Two front corner posts carry the roof of a robot's control cabinet, and a robot arm stands on that roof. Each post runs 556 mm from the base to the roof's underside. Measured from its foot, 40 mm square rails butt against its two inner faces, centred at 20 and 536 mm.

Corner clamps, panel blocks and door hinges must fix to those inner faces at heights that the fitter sets. They all have the same T-shaped foot: neck 7.8 mm wide, wings 14 mm wide starting 4.3 mm under the face, 9.5 mm deep in all. An M8 roof screw comes down the post's axis and reaches 26 mm into it. The arm can pull up on it with 550 N.

People brush past the outer corner all day. 600 a year.

Fittings at any height mean a slot along the whole length, and that points to extruded profile, sawn to 556 mm. It is 6063 aluminium, 40 mm square to match the rails, and anodised.

Only the two inner faces have slots, 8 mm wide with lips 4.3 mm thick. The two outer faces run together in a 38 mm radius. That gives people a smooth corner and leaves no open slots outside to collect dirt or need covering.

A 6.8 mm hole runs through the core, which is the tapping size for M8, so the top end needs only a tap. The thread is 30 mm deep, a little more than the screw's reach. After sawing, the curved face's edges are broken by 0.5 mm at both ends, where a hand would meet them.

The model, in build123d:

```python
"""Cabinet post."""

from dataclasses import dataclass
from functools import cache
from math import acos, radians, sin, tan
from build123d import *

PITCH = {2.5: 0.45, 3: 0.5, 4: 0.7, 5: 0.8, 6: 1, 8: 1.25}
TAP_DRILL = {2.5: 2.05, 3: 2.5, 4: 3.3, 5: 4.2, 6: 5, 8: 6.8}
EDGE_BREAK = 0.5
BASE_H = 352
PROFILE = 40
POST_ROUND = 38
SLOT, SLOT_LIP, SLOT_ROOM, SLOT_DEPTH = 8, 4.3, 20, 12.2
ROOF_TOP = 920
ROOF_T = 12
HALF = PROFILE / 2
CABINET_TOP = ROOF_TOP - ROOF_T
CABINET_POST = CABINET_TOP - BASE_H
UP, DOWN = (0, 0, 1), (0, 0, -1)


def corners(points, closed=True):
    """For each point (x, y) or (x, y, radius): the point itself, or the start, middle and end of the arc that rounds it."""
    out = []
    for k, p in enumerate(points):
        here = Vector(p[0], p[1])
        if len(p) < 3 or not p[2] or not closed and k in (0, len(points) - 1):
            out.append((here,))
            continue
        a, b = ((Vector(*q[:2]) - here).normalized() for q in (points[k - 1], points[(k + 1) % len(points)]))
        half = acos(a.dot(b)) / 2
        out.append((here + a * p[2] / tan(half), here + (a + b).normalized() * (p[2] / sin(half) - p[2]), here + b * p[2] / tan(half)))
    return out


def outline(points, plane=Plane.XY):
    """A sketch through points, rounded where a point has a radius."""
    turns = corners(points)
    with BuildSketch(plane) as sketch:
        with BuildLine():
            for before, turn in zip(turns[-1:] + turns, turns):
                if (turn[0] - before[-1]).length > 1e-6:
                    Line(before[-1], turn[0])
                if len(turn) == 3:
                    ThreePointArc(*turn)
        make_face()
    return sketch.sketch


def oblong(x0, x1, y0, y1, radius=0):
    return [(x0, y0, radius), (x1, y0, radius), (x1, y1, radius), (x0, y1, radius)]


def revolved(profile, mode=Mode.ADD, at=Location()):
    """Revolves a profile of (radius, z) about z."""
    revolve(outline(profile, Plane(at * Plane.XZ.location)), Axis.Z.located(at), mode=mode)


def turned(profile, holes=()):
    with BuildPart() as piece:
        revolved(profile)
        drilled(holes)
    return piece.part


@dataclass(frozen=True)
class Drilling:
    """A hole from a point on a face. tap: length of thread, d being its size; sink: countersink across; seat: counterbore across and deep; fine: a fine pitch."""
    at: tuple
    along: tuple
    d: float
    depth: float
    tap: float = 0
    sink: float = 0
    seat: tuple = ()
    ream: bool = False
    blind: bool = False
    fine: float = 0

    pitch = property(lambda h: h.fine or PITCH[h.d])


def tapped_through(at, along, size, length):
    return Drilling(at, along, size, length, tap=length)


@cache
def drill_shape(d, depth, tap, sink, seat, blind):
    core = TAP_DRILL[d] / 2 if tap and blind else d / 2
    top = seat[0] if seat else d
    mouth = ([(sink / 2, 0), (top / 2, (sink - top) / 2)] if sink else [(top / 2, 0)]) + ([(top / 2, seat[1]), (d / 2, seat[1])] if seat else [])
    return turned([(0, 0), *mouth, *([(d / 2, tap), (core, tap)] if tap and blind else []), (core, depth), (0, depth + blind * core * tan(radians(31)))])


def drilled(holes):
    if holes:
        add([Plane(h.at, z_dir=h.along).location * drill_shape(h.d, h.depth, h.tap, h.sink, h.seat, h.blind) for h in holes], mode=Mode.SUBTRACT)


def quarter_turns(points, count):
    for _ in range(count):
        points = [(-y, x, *r) for x, y, *r in points]
    return points


def slot_outline():
    """The slot in the face that looks along x."""
    half = [(HALF, SLOT / 2, 0.6), (HALF - SLOT_LIP, SLOT / 2), (HALF - SLOT_LIP, SLOT_ROOM / 2), (HALF - 7, SLOT_ROOM / 2), (HALF - SLOT_DEPTH, SLOT_ROOM / 2 + 7 - SLOT_DEPTH)]
    return [(x, -y, *r) for x, y, *r in half] + half[::-1]


@cache
def profile_section(rounded):
    void, crescent = oblong(12.7, 17.7, 12.7, 17.7, 1.5), [(-11, 12, 1), (-5, 7.5, 1), (4, 8, 0.6), (-4, 14, 5), (-11, 16.5, 1)]
    if rounded:
        edge = [(HALF, HALF, POST_ROUND), (-HALF, HALF, 1.5), *quarter_turns(slot_outline(), 2), (-HALF, -HALF, 4), *quarter_turns(slot_outline(), 3), (HALF, -HALF, 1.5)]
        voids = [quarter_turns(void, 2), crescent, [(y, x, r) for x, y, r in crescent[::-1]]]
    else:
        edge, voids = [p for k in range(4) for p in quarter_turns(slot_outline() + [(HALF, HALF, 4)], k)], [quarter_turns(void, k) for k in range(4)]
    with BuildSketch() as section:
        add(outline(edge))
        add([outline(v) for v in voids], mode=Mode.SUBTRACT)
        Circle(TAP_DRILL[8] / 2, mode=Mode.SUBTRACT)
    return section.sketch


def profile(length, rounded=False, holes=()):
    with BuildPart() as piece:
        extrude(profile_section(rounded), length, dir=UP)
        drilled(holes)
    return piece.part


def post_threads(length, both=False):
    return [tapped_through((0, 0, length), DOWN, 8, 30)] + [tapped_through((0, 0, 0), UP, 8, 30)] * both


with BuildPart() as piece:
    add(profile(CABINET_POST, True, post_threads(CABINET_POST)))
    r, centre = POST_ROUND, Pos(HALF - POST_ROUND, HALF - POST_ROUND)
    for end, inward in ((0, 1), (CABINET_POST, -1)):
        revolved([(r - EDGE_BREAK - 1, end - inward), (r + 1, end - inward), (r + 1, end + inward * (EDGE_BREAK + 1))], Mode.SUBTRACT, centre * Rot(0, 0, 225))

result = piece.part
```
